Design the end cover for the front of a power strip. It fills the first 17 mm of an open aluminium channel, between the channel's end and the inlet module, and hides an earth terminal.

Track in the channel (depths from the front face, widths about the centre):
- lips 37.4 mm apart, 1.8 mm thick;
- behind them a groove 41.8 mm wide, 1.8 to 3.8 mm deep;
- the groove's floor is a rail at each side, 35.4 mm apart inside and 37.8 mm outside, with a pocket beyond it down to 5.2 mm.

The cover slides in from the end. It must also keep the channel's walls from spreading.

A row of modules pushes it outward with up to 90 N, the pull of hanging cords included. A flat steel plate across the channel's end takes that force, but only from 4 mm behind the face; nearer the face the plate curves away. Indoors, 0 to 40 °C, flame-retardant, 20,000 a year.

The push has to reach the steel plate, and the face of the cover lies too far forward to touch it. So a wall 1.5 mm thick and 28.6 mm wide hangs from the outer end down to 14 mm, and bears on the flat steel.

The face is a plate 2 mm thick and 36.8 mm wide, which leaves 0.3 mm to each lip. Tongues 1.6 mm thick run in the 2 mm groove. A bead under each drops behind the rail and holds the channel's wall in. The tongues' ends are chamfered 0.8 mm to find the groove.

A cross rib in the middle, 1.2 mm thick and reaching 8 mm deep, stiffens the plate against a thumb. A shallow V-groove crosses the face near its outer end.

It is moulded in PC-ABS V0. Wall and rib are drafted 0.6° and point the same way, so a two-plate mould without slides is enough.

CAD program (OpenSCAD, mm):

```openscad
/* Plain cap. */

$fn = 96;

RAIL_IN = 17.7;
WALL = 1.5;
DRAFT = 0.6;
ROOT_R = 0.5;
PLATE_W = 36.8;
SEAM = 0.5;
PLATE_T = 2;
TONGUE_IN = 15.8;
TONGUE_OUT = 20.6;
TONGUE_T = 1.6;
BEAD_W = 1.4;  // behind the rails: each module ties the housing's walls together
BEAD_H = 1.2;
LEAD_IN = 0.8;  // at the ends of tongues and beads
BETWEEN_RAILS = 2 * RAIL_IN - 0.6;
BRACE_T = 1.2;
BRACE_DEPTH = 8;
CAP_WALL_W = 28.6;
CAP_WALL_DEPTH = 14;
RIB_PITCH = 2.5;
PLAIN_CAP_L = 17;
DECK = PLATE_T + TONGUE_T;  // depth of the tongues' underside
eps = 0.01;

function arc(centre, r, from, to, steps = $fn / 4) =
    [for (i = [0 : steps]) let (a = from + (to - from) * i / steps)
        centre + r * [cos(a), sin(a)]];

// Extrudes a sketch from z0 down to z1, narrowing on the way so that it leaves the mould.
module drafted(z0, z1) {
    hull() {
        translate([0, 0, z0]) linear_extrude(eps) children();
        translate([0, 0, z1]) linear_extrude(eps)
            offset(delta = -(z0 - z1) * tan(DRAFT)) children();
    }
}

// A rounded rectangle.
module outline(x, y, radius) {
    offset(r = radius) square([x - 2 * radius, y - 2 * radius], center = true);
}

// A V-groove across the face of the plate.
module seam() {
    rotate([90, 0, 0])
        cylinder(r = SEAM, h = PLATE_W + 2 * eps, center = true, $fn = 4);
}

// What is taken off under the ends of a tongue, where it meets the rails.
module tongue_ramps(length) {
    for (x = [-length / 2, length / 2])
        translate([x, TONGUE_OUT + eps, -DECK])
            rotate([90, 0, 0])
                cylinder(r = LEAD_IN, h = TONGUE_OUT + eps - BETWEEN_RAILS / 2, $fn = 4);
}

// The chamfers at the outer corners of a tongue.
module tongue_corners(length) {
    for (x = [-length / 2, length / 2])
        translate([x, TONGUE_OUT, -DECK - eps])
            cylinder(r = LEAD_IN, h = TONGUE_T + 2 * eps, $fn = 4);
}

module bead(length) {
    end = length / 2 - LEAD_IN;
    inner = TONGUE_OUT - BEAD_W;
    translate([0, 0, -DECK - BEAD_H])
        linear_extrude(BEAD_H + eps)
            polygon([
                [-end, TONGUE_OUT],
                [-end, inner + LEAD_IN],
                [-end + LEAD_IN, inner],
                [end - LEAD_IN, inner],
                [end, inner + LEAD_IN],
                [end, TONGUE_OUT]
            ]);
}

// Cross section of the plate and the two edges that run in the housing.
module plate_profile() {
    r = SEAM / 2;
    half = concat(
        [[PLATE_W / 2 - SEAM, 0], [PLATE_W / 2, -SEAM]],
        arc([PLATE_W / 2 + r, -PLATE_T + r], r, 180, 270),
        [[TONGUE_OUT, -PLATE_T], [TONGUE_OUT, -DECK], [TONGUE_IN, -DECK]],
        arc([TONGUE_IN - r, -PLATE_T - r], r, 0, 90)
    );
    polygon(concat(
        half,
        [for (i = [len(half) - 1 : -1 : 0]) [-half[i][0], half[i][1]]]
    ));
}

// The face of a module; braces are the places of its cross ribs.
module make_plate(length, braces = []) {
    difference() {
        rotate([90, 0, 90])
            linear_extrude(length, center = true) plate_profile();
        for (x = [-length / 2, length / 2])
            translate([x, 0, 0]) seam();
        for (side = [0, 1])
            mirror([0, side, 0]) {
                tongue_ramps(length);
                tongue_corners(length);
            }
    }
    for (side = [0, 1])
        mirror([0, side, 0]) bead(length);
    for (x = braces)
        translate([x, 0, 0])
            drafted(-PLATE_T, -BRACE_DEPTH)
                outline(BRACE_T, BETWEEN_RAILS, ROOT_R / 2);
}

length = PLAIN_CAP_L;
grooves = 1;
braces = [0];

module seams() {
    for (k = [0 : grooves - 1])
        translate([RIB_PITCH * (k + 1), 0, 0]) seam();
}

module wall() {
    translate([WALL / 2, 0, 0])
        drafted(-PLATE_T, -CAP_WALL_DEPTH)
            square([WALL, CAP_WALL_W], center = true);
}

union() {
    difference() {
        translate([length / 2, 0, 0]) make_plate(length, braces);
        seams();
    }
    wall();
}
```
